Feet and hands must be kept away from the steered drive wheel of a pallet truck. This guard closes the front and the front sides of the wheel's housing. Dimensions are from the vertical steering axis and the floor.

- It stands on a steel floor plate whose top is 139 mm high.
- It meets two steel side plates 75 mm behind the axis, with outer faces at ±275 mm.
- A plastic cover begins above it at 286 mm, and reaches 155 mm ahead of the axis and ±275 mm across.
- The steered unit sweeps a circle of 130 mm radius.
- Two frame ribs, 19 mm thick and centred at ±185 mm, end against its inside, 148.6 mm ahead.
- A foot may push with 500 N on its upper edge.
- Dry indoor use. Yearly need: 150.

A U of 6.35 mm S235 plate fills the space between floor plate and cover. It is 146 mm high, so its upper edge stays 1 mm below the cover. The blank is a plain laser-cut strip, rolled at both front corners to 54 mm inside radius; nothing else needs forming, and the steel welds readily to the floor plate and side plates.

Its outer face is 155 mm ahead of the axis, level with the cover's front, and its flanks are at ±275 mm, level with the side plates. The inner face then lies 148.6 mm ahead, where the ribs end, and clears the sweeping unit by 18 mm.

For the 500 N push I treat a 292 mm length as a cantilever from the floor plate: 500 x 146 = 73,000 N mm over 1,960 mm³ gives 37 MPa.

The part in build123d (millimetres):

```python
"""Skirt. The steering axis stands at x = 0, y = -45; ahead is -y, and z = 0 is the floor."""

from functools import cache
from build123d import *

T6 = 6.35
T19 = 19.05
HALF = 275
FRONT = -200
SEAM = 30
BASE = 285
FLOOR = 120
FLOOR_TOP = FLOOR + T19
SKIRT_R = 54
CUT = Mode.SUBTRACT


def outline(points, plane=Plane.XY):
    """A polygon through (u, v) or (u, v, corner radius)."""
    flat = [p[:2] for p in points]
    clockwise = sum(a[0] * b[1] - a[1] * b[0] for a, b in zip(flat, flat[1:] + flat[:1])) < 0
    with BuildSketch(plane) as sketch:
        Polygon(*(flat[::-1] if clockwise else flat), align=None)
        for u, v, r in (p for p in points if len(p) > 2 and p[2]):
            fillet(sketch.vertices().sort_by_distance((u, v, 0))[0], r)
    return sketch.sketch


def mirrored(half):
    """The whole outline from its right half, which runs from the bottom to the top."""
    return half + [(-p[0], *p[1:]) for p in reversed(half)]


def nose_outline(half, front, radius, back, z):
    return outline(mirrored([(half, front, radius), (half, back)]), Plane.XY.offset(z))


@cache
def make_skirt():
    with BuildPart() as part:
        extrude(nose_outline(HALF, FRONT, SKIRT_R + T6, SEAM, FLOOR_TOP), BASE - FLOOR_TOP)
        extrude(nose_outline(HALF - T6, FRONT + T6, SKIRT_R, SEAM, FLOOR_TOP), BASE - FLOOR_TOP, mode=CUT)
    return part.part


result = make_skirt()
```
